Wanted: the closing side of a small toy gearbox, 10,000 a year.

Datum: driven axle's centre; x rearward, y up, z along the axle (mm).
- The frame's two posts end at z 6.35, at (3.5, 5.9) and (−10, 7.6), with 1.35 pilots for 1.7 screws.
- Two steel pins, 1.0 across, are pressed into the frame and end at z 7.05, at (−8.73, 0) and (−4.37, 3.66). This piece must hold them square.
- The gears on them, of PA6, end at z 5.6 and 3.4 and need 0.15 float.
- Their wheels are 8.8 across, at z 4.1 to 5.6 on the first pin and 1.9 to 3.4 on the second. They must turn free.
- The 1.5 axle passes through. Its gear, of acetal, ends at z 1.2 in a flat ring 4 across, needs 0.15 float, and may push toward +z with 50 N.
- A housing web at z 8.1 takes that push.
- Greased, indoors.

The plate must hold two pins and stop three gears at three different depths. I mould it in acetal, as a 1.6 mm cheek with posts of different length. Acetal runs well against the steel axle and the two PA6 gears. The axle gear is acetal too, a pair that wears faster, so that face depends on its grease.

The pins press into 0.98 mm bores and so locate the plate. The two screws pass through 2.0 mm holes and only clamp. A short boss stops the first gear and a 2.8 mm long post the second.

The axle gear runs on a 4 mm post that is 5 mm long. Neighbouring wheels sweep past both long posts, so each has a flat: 0.99 mm from the pin's centre, and 0.6 mm from the axle's. The second flat opens the post's 2 mm bore on that side. Draft widens the bore to 2.1 mm at the end face. About 5.7 mm² of that face remains, and 50 N on it is 8.8 MPa. The axle itself runs in a 1.6 mm bore in the cheek.

The model, in CadQuery:

```python
"""Gear plate. Shuts the gearbox. The two gear pins are its dowels"""

from math import cos, radians, sin, tan
import cadquery as cq

AXLE_D = 1.5
COLLAR_L = 1
SHAFT_PRESS = 0.02
DRAFT = 0.6
LEAD_IN = 0.2
SCREW_HOLE = 2
MODULE = 0.3
SHIFT = 0.35
WHEEL_TEETH = 28
PINION_TEETH = 10
WHEEL_ADDENDUM = 1.05
WHEEL_FACE, WHEEL_GAP, GEAR_FLOAT, GEAR_ROOM = 1.5, 0.7, 0.15, 0.3  # two wheels that float together still stay 0.4 apart
PINION_FACE = WHEEL_GAP + WHEEL_FACE + 2 * GEAR_FLOAT
GEAR_BOSS = 0.3
GEAR_HUB = 1
WHEEL_ROOM_R = MODULE * (WHEEL_TEETH / 2 + WHEEL_ADDENDUM - SHIFT) + GEAR_ROOM
STAGE, ZIGZAG = MODULE * (WHEEL_TEETH + PINION_TEETH) / 2, 40
RUN, RISE = STAGE * cos(radians(ZIGZAG)), STAGE * sin(radians(ZIGZAG))
SECOND_AT = (-RUN, RISE)
FIRST_AT = (-2 * RUN, 0)
GEAR_L, GEAR_STEP, AXLE_GEAR_L = GEAR_BOSS + PINION_FACE + WHEEL_FACE, WHEEL_FACE + WHEEL_GAP, GEAR_HUB + WHEEL_FACE
AXLE_GEAR_X = -1.3  # each gear's end toward -z; names in _X are places along z here
COLLAR_X = AXLE_GEAR_X - COLLAR_L
SECOND_X = AXLE_GEAR_X + GEAR_HUB - 2 * GEAR_FLOAT - GEAR_BOSS
FIRST_X = SECOND_X + GEAR_STEP
CHEEK = 1.6
CHEEK_RIM = 2.2
CASE_PLAY = 0.1
FRAME_X, PLATE_X = COLLAR_X - GEAR_FLOAT, FIRST_X + GEAR_L + GEAR_FLOAT + 2 * GEAR_BOSS  # inner faces
CASE_X = (FRAME_X - CHEEK, PLATE_X + CHEEK)  # outer faces
CASE_POSTS = [(3.5, 5.9), (-10, 7.6)]
PIN_D = 1
PIN_L = 10
PIN_SUNK = 0.7
PIN_FLOAT = 0.1
PIN_BOSS_D = 2.8
PIN_X = PLATE_X + PIN_SUNK - PIN_L
THRUST_D, THRUST_BORE, THRUST_FLAT = 4, 2, 0.6  # the plate's post that the axle gear runs on, open toward the second wheel


def post(d, x, y, root, tip):
    """A round boss or hole that is d across at its tip and widens toward its root."""
    length = abs(tip - root)
    cone = cq.Solid.makeCone(
        d / 2 + length * tan(radians(DRAFT)), d / 2, length, cq.Vector(x, y, root), cq.Vector(0, 0, tip - root)
    )
    return cq.Workplane(obj=cone)


def bore(d, z0, z1, lead=0.3, at=(0, 0)):
    """A bore along z, with a lead-in at z0."""
    r = d / 2
    return (
        cq.Workplane("XZ", origin=(*at, 0))
        .polyline([(0, z0), (r + LEAD_IN, z0), (r, z0 + lead), (r, z1), (0, z1)])
        .close()
        .revolve(360, (0, 0), (0, 1))
    )


def cheek(z):
    """The outline that frame and plate share, round axle, first pin and posts. Their origin lies on the axle, z along it."""
    return (
        cq.Workplane("XY", origin=(0, 0, z))
        .polyline([(0, 0), *CASE_POSTS, FIRST_AT])
        .close()
        .offset2D(CHEEK_RIM)
    )


axle_face = AXLE_GEAR_X + AXLE_GEAR_L + GEAR_FLOAT
pins = [(FIRST_AT, FIRST_X + GEAR_L + GEAR_FLOAT), (SECOND_AT, SECOND_X + GEAR_L + GEAR_FLOAT)]
plate = cheek(PLATE_X).extrude(CHEEK)
plate = plate.union(post(PIN_BOSS_D, *FIRST_AT, PLATE_X, pins[0][1]))

# two posts reach down to the second gear and the axle gear, each with a flat where the wheel before passes it
for d, at, face, toward, flat in (
    (PIN_BOSS_D, *pins[1], 180 + ZIGZAG, STAGE - WHEEL_ROOM_R),
    (THRUST_D, (0, 0), axle_face, 180 - ZIGZAG, THRUST_FLAT),
):
    room = (
        cq.Workplane("XY")
        .box(d, 2 * d, PLATE_X - face, centered=(False, True, False))
        .translate((flat, 0, face))
        .rotate((0, 0, 0), (0, 0, 1), toward)
        .translate((*at, 0))
    )
    plate = plate.union(post(d, *at, PLATE_X, face).cut(room))

# bores
for at, face in pins:
    plate = plate.cut(bore(PIN_D - SHAFT_PRESS, face, PIN_X + PIN_L + PIN_FLOAT, at=at))
plate = plate.cut(post(THRUST_BORE, 0, 0, axle_face, PLATE_X))
plate = plate.cut(bore(AXLE_D + CASE_PLAY, PLATE_X, CASE_X[1]))
plate = plate.cut(
    cq.Workplane("XY", origin=(0, 0, PLATE_X)).pushPoints(CASE_POSTS).circle(SCREW_HOLE / 2).extrude(CHEEK)
)

result = plate
```
